A 10-litre spray tank is filled through this neck, which carries the screw cap.

- The tank is hollow-moulded polyethylene. Its upright stub is 60 mm outside with a 3 mm wall, and is cut off level 26 mm below the height at which the neck must end.
- The joint with the stub is permanent and must not leak when the drone tilts.
- The cap has a 60 x 3 mm internal thread and covers the top 13.3 mm. Inside it a flat rubber ring, 60 mm outside and 4 mm wide, seals on the neck's end.
- The clear opening is at least 40 mm, for a funnel.
- Pesticide, fertiliser and sun. The cap comes off at every filling.
- 100 a year.

Rotational moulding seldom gives a clean thread or a flat sealing face, so both belong on a separate, turned piece. I choose HDPE because it can be spin-welded to the tank and stands the chemicals. It must be a UV-stabilised grade, since plain HDPE turns brittle in the sun.

The outside is 60 mm, flush with the stub, and the bore 48 mm. That 6 mm wall leaves about 4 mm under a 3 mm pitch thread and still gives more than the 40 mm opening. The thread runs 15 mm down, past the cap's lower edge.

Below the 26 mm neck a spigot 53.8 mm across and 4 mm long enters the stub's 54 mm bore. It centres the neck while it spins, and the shoulder above it welds to the cut rim. The end face is 4.5 mm wide inside a 1.5 mm chamfer, and the rubber ring bears on its outer 2.5 mm.

The part in CadQuery (millimetres):

```python
"""Filler neck."""

import cadquery as cq

TANK_WALL = 3
NECK_D = 60
NECK_L = 26
NECK_WALL = 6
NECK_SPIGOT = 4


def neck_outline(d):
    """A threaded neck, from its mouth on z = 0 down to the spigot that enters the tank."""
    r, spigot = d / 2, d / 2 - TANK_WALL - 0.1
    return [(r - 1.5, 0), (r, -1.5), (r, -NECK_L), (spigot, -NECK_L), (spigot, -NECK_L - NECK_SPIGOT)]


d = NECK_D

bore = d / 2 - NECK_WALL
result = (
    cq.Workplane("XZ")
    .polyline([(bore, 0), *neck_outline(d), (bore, -NECK_L - NECK_SPIGOT)])
    .close()
    .revolve(360, (0, 0, 0), (0, 1, 0))
)
```
